- Datum: middle of the rear axle; u rearward, w up, y sideways.
- Holds a robot's gearbox and both rear lower arms under its tub.
- Tub: underside at w 25. ST2.9 screws come down at u −78, −54 and −36, y ±20.5. For location it has a 3.2 mm hole (left) and a 3.2 × 4.4 mm cross slot (right) at u −66, y ±20.5, 3 mm deep.
- Gearbox: 33 mm wide, slid in from behind, nose at u −38, round belly of radius 21.5 about the axle. Two M3 bolts cross it at (u, w) −28, 13 and −32, −7.
- Odometer: a 6 mm sensor at y 0, w 0 stands out of the gearbox's nose to u −40.2. Its 2.4 mm lead turns left at u −49 and leaves through the left cheek at about w 2.
- Arms: 3 mm pins along u at y ±30, w −14; their ears fill u −38 to −30 and 0 to 8.
- Shock tower: front face at u −17, lower edge at w 13, ST2.9 screws at y ±20.5, w 20.
- Drive joints of 12 mm turn on the axle line beside the gearbox.
- Load: 385 N sideways from one arm.
- Nothing below w −30. Dry use; 20 a year.

The gearbox has to come out rearward, so the piece is a fork open at the back. Its cheeks are 7.85 mm thick and stand 33.3 mm apart, 0.15 mm clear on each side, with 1 mm chamfers to lead the gearbox in.

The arm lugs run from u −29.75 to −0.25, which leaves 0.25 mm at each ear. Behind the tower the cheeks would be free prongs, and 385 N from an arm would bend one alone. So the floor dips under the gearbox's belly and ties both lugs together, 3.5 mm thick and 0.5 mm clear. Its underside is at w −25.5.

At 20 a year I print it in PETG, then drill the pivots and bolt holes to 3.1 mm. Two 3 mm pips with chamfered tips locate it in the tub, so the screws only clamp. Hexagonal pockets in the right cheek hold the gearbox nuts, and one spanner is saved.

The model, in build123d:

```python
"""Rear bulkhead."""

import math
from types import SimpleNamespace
from build123d import *

WHEELBASE = 285
TYRE_R = 62
LEFT, RIGHT = SIDES = (-1, 1)
PLAY = 0.25  # end play between printed pieces that move
EDGE = 0.3  # lead-in chamfer
PILOT = 2.3
PILOT_DEPTH = 9
TUB_Z = 87
ARM_THICK, INNER_FORK, INNER_EAR, OUTER_EAR, OUTER_GRIP = 8, (-38, 8), 8, 6, 30
LUG = (INNER_FORK[0] + INNER_EAR + PLAY, INNER_FORK[1] - INNER_EAR - PLAY)  # a bulkhead between an arm's ears
PIN_HOLE = 3.1
LINK_LENGTH = 58
EYE_WIDTH = 5
SHOULDER = EYE_WIDTH + 2 * PLAY
FOOT_EAR = 4.5
TOWER_GAP = 9.5  # from a tower's face to the plane of its shocks


def polar(origin, length, angle):
    return origin[0] + length * math.cos(math.radians(angle)), origin[1] + length * math.sin(math.radians(angle))


def suspension(**sizes):
    """One axle's sizes, with the pivots that follow from them as (y, w) on the right side."""
    axle = SimpleNamespace(**sizes)
    axle.arm_end = polar(axle.arm_root, axle.arm_length, axle.arm_angle)
    axle.link_end = polar(axle.link_root, LINK_LENGTH, axle.link_angle)
    axle.shock_foot = polar(axle.arm_root, axle.shock_along, axle.arm_angle)
    axle.shock_head = polar(axle.shock_foot, SHOCK_LENGTH + axle.eye_extra, 90 + axle.shock_lean)
    axle.shock_u = axle.tower[0] - TOWER_GAP
    axle.link_u = axle.link_seat + SHOULDER / 2
    axle.nose = axle.shock_u - SHOULDER / 2 - FOOT_EAR
    axle.fork = (axle.fork_u - OUTER_GRIP / 2, axle.fork_u + OUTER_GRIP / 2)
    axle.boss = (axle.fork[0] + OUTER_EAR + PLAY, axle.fork[1] - OUTER_EAR - PLAY)
    return axle


SHOCK_LENGTH = 83
REAR = suspension(frame=Pos(WHEELBASE / 2, 0, TYRE_R), arm_root=(30, -14), arm_length=74, arm_angle=-1, fork_u=0, link_root=(40, 22), link_angle=-2, link_seat=-17,
                  shock_along=42, shock_lean=22, eye_extra=13, spring_coils=6.5, spring_free=54.5, tower=(-17, -11))
FRONT_CHEEK_Y = 24
CASE_HALF, FORK_PLAY, FORK_LEAD = 16.5, 0.15, 1
REAR_CHEEK, REAR_CHEEK_Y = (CASE_HALF + FORK_PLAY, 24.5), 20.5
REAR_TOP = TUB_Z - TYRE_R
REAR_BOTTOM = -18
REAR_TOE = -90
REAR_HEEL = -42
REAR_TIE, REAR_TIE_KNEE = (-25.5, -22), -8  # the floor dips under the gearbox, and ties the ends of both lugs together
REAR_BULKHEAD_SCREWS = [(u, side * REAR_CHEEK_Y) for u in (-78, -36) for side in SIDES]
REAR_TOWER_SCREWS = [(side * y, w) for y, w in ((REAR_CHEEK_Y, 20), (26, 35)) for side in SIDES]
RIB_SCREWS = [(88.5, side * REAR_CHEEK_Y) for side in SIDES]
SPIGOT_D = 3
SPIGOT_HEIGHT = 2.5
SPIGOT_LEAD = 0.5
SPIGOTS = [(x, side * y) for x, y in ((-114.5, FRONT_CHEEK_Y), (WHEELBASE / 2 - 66, REAR_CHEEK_Y)) for side in SIDES]
CASE_FIXINGS, FIXING_HOLE, FIXING_NUT, FIXING_NUT_DEPTH = [(-28, 13), (-32, -7)], 3.1, 5.7, 4.5  # bolts through both cheeks and both halves
CASE_NOSE = -38
X, Y, Z = Vector(1, 0, 0), Vector(0, 1, 0), Vector(0, 0, 1)
CUT = Mode.SUBTRACT
ON_BASE = (Align.CENTER, Align.CENTER, Align.MIN)


def spot(frame, x, y, z):
    return (frame * Pos(x, y, z)).position


def way(frame, direction):
    return spot(frame, *direction) - frame.position


def outline(corners, radius=0):
    with BuildSketch() as sketch:
        with BuildLine():
            FilletPolyline(*corners, radius=radius, close=True) if radius else Polyline(*corners, close=True)
        make_face()
    return sketch.sketch


def prism(sketch, axis, start, end, mode=Mode.ADD, frame=Location()):
    """Extrudes a sketch of (y, z), (x, z) or (x, y) between two stations of the third axis."""
    plane, direction = {"x": (Plane.YZ, X), "y": (Plane.XZ, Y), "z": (Plane.XY, Z)}[axis]
    extrude(frame * Pos(direction * min(start, end)) * plane.location * sketch, abs(end - start), dir=way(frame, direction), mode=mode)


def block(xs, ys, zs, mode=Mode.ADD, frame=Location()):
    with Locations(frame * Pos(sum(xs) / 2, sum(ys) / 2, sum(zs) / 2)):
        Box(abs(xs[1] - xs[0]), abs(ys[1] - ys[0]), abs(zs[1] - zs[0]), mode=mode)


def peg(diameter, start, direction, length, mode=Mode.ADD):
    with Locations(Plane(start, z_dir=direction)):
        Cylinder(diameter / 2, length, align=ON_BASE, mode=mode)


def hole(diameter, start, direction, depth):
    peg(diameter, start, direction, depth, CUT)


def seat(diameter, start, direction, depth):
    """A bore with a lead-in chamfer at its mouth."""
    hole(diameter, start, direction, depth)
    with Locations(Plane(start, z_dir=direction)):
        Cone(diameter / 2 + EDGE, diameter / 2, EDGE, align=ON_BASE, mode=CUT)


def pivot(diameter, start, direction, length):
    """A through bore with a lead-in at each end."""
    seat(diameter, start, direction, length)
    seat(diameter, Vector(start) + Vector(direction) * length, -Vector(direction), length / 2)


def hexagon(across_flats):
    with BuildSketch() as sketch:
        RegularPolygon(across_flats / 2, 6, major_radius=False)
    return sketch.sketch


def across(side, span):
    return side * span[0], side * span[1]


def hinge_lugs(axle, inner_y):
    """The two lugs that the lower arms swing on."""
    y, w = axle.arm_root
    for side in SIDES:
        block(LUG, (side * inner_y, side * y), (w - ARM_THICK / 2, w + ARM_THICK / 2))
        peg(ARM_THICK, (LUG[0], side * y, w), X, LUG[1] - LUG[0])
        pivot(PIN_HOLE, (LUG[0], side * y, w), X, LUG[1] - LUG[0])


def pip(start, direction):
    """Locates a bulkhead in the tub's floor; its tip is a lead-in."""
    peg(SPIGOT_D, start, direction, SPIGOT_HEIGHT - SPIGOT_LEAD)
    with Locations(Plane(start, z_dir=direction).offset(SPIGOT_HEIGHT - SPIGOT_LEAD)):
        Cone(SPIGOT_D / 2, SPIGOT_D / 2 - SPIGOT_LEAD, SPIGOT_LEAD, align=ON_BASE)


back, (inner, outer) = REAR.tower[0], REAR_CHEEK
belly = [(REAR_TOE, REAR_TOP), (REAR_HEEL, REAR_BOTTOM), (-20, REAR_BOTTOM), (REAR_TIE_KNEE - 2, REAR_TIE[0]), (LUG[1], REAR_TIE[0])]
cheek = [*belly, (LUG[1], -10), (-8, -8), (-11, 6), (back, 13), (back, REAR_TOP)]
ramp = [*belly, (LUG[1], REAR_TIE[1]), (REAR_TIE_KNEE, REAR_TIE[1]), (back, REAR_BOTTOM + 2.5), (CASE_NOSE, REAR_BOTTOM + 2.5), (CASE_NOSE, -5), (CASE_NOSE - 3, -5), (CASE_NOSE - 3, -12),
        (CASE_NOSE - 7, -12), (REAR_TOE + 4.5, REAR_TOP)]
with BuildPart() as bulkhead:
    prism(outline(ramp), "y", -inner, inner)
    for side in SIDES:
        prism(outline(cheek), "y", *across(side, REAR_CHEEK))
        mouth = bulkhead.edges().filter_by_position(Axis.Y, side * inner - 0.01, side * inner + 0.01).filter_by_position(Axis.X, back - 0.01, 0)
        chamfer(mouth.filter_by_position(Axis.Z, REAR_BOTTOM + 1, REAR_TOP), FORK_LEAD)  # leads the gearbox in
        prism(outline([(-71, 17), (-43, 17), (-43, -8.5)], 2.5), "y", *across(side, REAR_CHEEK), CUT)  # window
    hinge_lugs(REAR, REAR_CHEEK_Y)
    for u, w in CASE_FIXINGS:
        hole(FIXING_HOLE, (u, -outer, w), Y, 2 * outer)
        prism(Pos(u, w) * hexagon(FIXING_NUT), "y", outer - FIXING_NUT_DEPTH, outer, CUT)
    for u, y in (*REAR_BULKHEAD_SCREWS, *[(x - WHEELBASE / 2, y) for x, y in RIB_SCREWS]):
        hole(PILOT, (u, y, REAR_TOP), -Z, 8.5)
    for x, y in SPIGOTS[2:]:
        pip((x - WHEELBASE / 2, y, REAR_TOP), Z)
    for y, w in REAR_TOWER_SCREWS[:2]:
        hole(PILOT, (back, y, w), -X, PILOT_DEPTH)

result = bulkhead.part
```
